In a robot's forearm, this part carries the drive of the last axis from a motor at the elbow to a mitre gear in the wrist. It turns inside a tubular shaft of 9 mm bore. Lengths are from its motor end.

- 0 to 14 mm: coupling hub, bore 8 mm, with a 3 mm keyway.
- 16 to 26 and 416 to 426 mm: sealed needle bearings without inner rings, for 8 mm.
- 426 to 431 mm: thrust bearing, bore 8 mm.
- 432 to 460 mm: mitre gear, bore 8 mm, with a 3 mm keyway.
- 491.5 to 496.5 mm: ball bearing, bore 6 mm.
- Keys: 3 × 3 × 12 mm.
- Torque: 5.6 N m at the motor's peak. Speed: 4,200 rpm.
- 300 a year.

The needles run straight on this shaft, so its surface has to be hard and ground. Bought 8 mm hardened shafting has that already. I cut it to 496.5 mm, and only the last 5 mm is brought down to 6 mm for the ball bearing, with a light press fit.

Two keyseats, 3 mm wide and 1.8 mm deep, are milled in line at 8 and 447 mm. They are the weakest sections under torque. Counting only the 6.2 mm left under the seat as a round bar, 5.6 N m gives 16 × 5,600 / (π × 6.2³) = 120 MPa, which is low for this steel.

A thin shaft can whip. Between the needle bearings, 400 mm apart, its first critical speed is (π/2)√(EI/mL⁴), about 6,100 rpm, well over the 4,200 it runs at. That matters, since the tube round it leaves only 0.5 mm.

The part in CadQuery (millimetres):

```python
"""Inner shaft, along z. Its motor end lies at z = 130, so places along it are 130 more here than in the brief."""

import cadquery as cq

TIGHT = 0.01
FOREARM = 700
STEADY_X = -78.5  # a small bearing carries the inner shaft beyond its gear
SHAFT_KEY, KEY_LENGTH, KEY_SEAT = 3, 12, 1.8  # DIN 6885 A

# steps: (diameter, from, to); keys: middle
d, start, end = 8, 130, FOREARM + STEADY_X
steady_d, steady_length = 6 + TIGHT / 2, 5
keys = [138, 577]

# the shaft's outside, with a lead-in at both ends
shaft = (
    cq.Workplane("XY", origin=(0, 0, start))
    .circle(d / 2)
    .extrude(end - start)
    .faces(">Z")
    .workplane()
    .circle(steady_d / 2)
    .extrude(steady_length)
    .faces("<Z or >Z")
    .edges()
    .chamfer(0.5)
)

# keyseats
keyseats = (
    cq.Workplane(cq.Plane(origin=(d / 2 - KEY_SEAT, 0, 0), xDir=(0, 0, 1), normal=(1, 0, 0)))
    .pushPoints([(z, 0) for z in keys])
    .slot2D(KEY_LENGTH, SHAFT_KEY)
    .extrude(KEY_SEAT + 1)
)

result = shaft.cut(keyseats)
```
